A battery pack is strapped under the metal deck of a model aircraft. Two pads between them must keep it from sliding and hold it off the hardware. Datum: craft centre, x right, y to the nose.

- Pack: 105 mm along x, 34 along y, 185 g. It sits centred, or 35 mm further aft when a camera is carried. The pads stay where they are.
- Screw heads stand 1.65 mm below the deck and reach out to x = ±25.4. Openings in the deck begin at x = ±37.2.
- The strap runs round the pack at the centre, within x = ±10.
- A skidding landing pulls the pack along x with up to 27 N, shared with the strap.
- Owners change packs often, outdoors.
- 6,000 pads a year.

The pack needs friction and a little height, and rubber sheet gives both. I take self-adhesive EPDM, which stands up to weather, and die-cut it.

The sheet is 2 mm thick, so the pack clears the 1.65 mm screw heads by 0.35 mm before the rubber is squeezed. Each strip is 10 mm wide and centred at x = ±31, in the band between the heads and the openings.

The length covers both places of the pack. Together they run from y = 17 to y = -52, and a 66 mm strip centred at y = -17 reaches from 16 to -50. Its corners are rounded to 2 mm so that they don't lift when a pack is slid in. Whether the strap presses hard enough to hold 27 N by friction is to be tested.

The part in CadQuery (millimetres):

```python
"""Grip pad, drawn about its own centre. Its length, along x here, lies along the craft's y."""

import cadquery as cq

GRIP_L, GRIP_W, GRIP_T, SOFT_CORNER = 66, 10, 2, 2
length = GRIP_L
width = GRIP_W
thick = GRIP_T

pad = (
    cq.Workplane("XY")
    .rect(length, width)
    .extrude(thick)
    .edges("|Z")
    .fillet(SOFT_CORNER)
)

result = pad
```
